- Near the end of an air cylinder's outward stroke, this ring plugs a seal in the cover, so that trapped air slows the load over about 19 mm.
- Datum: the piston's front face, which the ring sits against.
- Rod: 8.97 mm seat through the ring, and a 12 mm shoulder on its far end.
- Seal: made for a 16 mm ring, free lip 15.4 mm. When the piston is on its stop, the lip lies at 3.1 mm.
- Cover: an 18 mm pocket round the ring; a bushing's end at 24 mm.
- Loads: 4.4 kN clamping, 804 N of push, and blows of about 6.5 kN (estimated) at the inner stop.
- Speed up to 1 m/s, greased once.
- 20,000 a year.

The length comes straight from the stop position. At 23.5 mm the ring stays 0.5 mm short of the bushing, and it meets the seal's lip with 23.5 - 3.1 - 1.75 = 18.7 mm still to go.

The 1.75 mm is part of an entry cone, which widens from 14 to 16 mm over 2.5 mm. The lip is spread gradually instead of being hit by an edge. The 16 mm outside leaves 1 mm all round in the pocket.

Brass C360 turns to a smooth surface for the seal and doesn't rust in unoiled air. Outside and 9 mm bore are finished in one chucking, so the ring enters the seal centrally.

The highly loaded spot is the rod's shoulder. After the bore's 0.3 mm chamfer, 41 mm² are left, and clamping alone gives 107 MPa. If the whole blow came on top it would be about 270 MPa, so this seat needs an endurance test.

The model, in build123d:

```python
"""Cushion ring."""

from build123d import *

EDGE = 0.3  # broken edges
STEM_D = 9  # the ring's bore, for the rod's 8.97 mm seat
RING_D, RING_L, RING_ENTRY_D, RING_ENTRY_L = 16, 23.5, 14, 2.5  # outside and length, then the entry cone's small end and length


def half_section(points, plane=Plane.XZ):
    """The closed outline (radius, height) of a round piece or hole."""
    with BuildSketch(plane, mode=Mode.PRIVATE) as section:
        with BuildLine():
            Polyline(*points, close=True)
        make_face()
    return section.sketch


section = half_section([
    (STEM_D / 2 + EDGE, 0), (RING_D / 2, 0), (RING_D / 2, RING_L - RING_ENTRY_L), (RING_ENTRY_D / 2, RING_L),
    (STEM_D / 2 + EDGE, RING_L), (STEM_D / 2, RING_L - EDGE), (STEM_D / 2, EDGE)])
with BuildPart() as ring:
    revolve(section)

result = ring.part
```
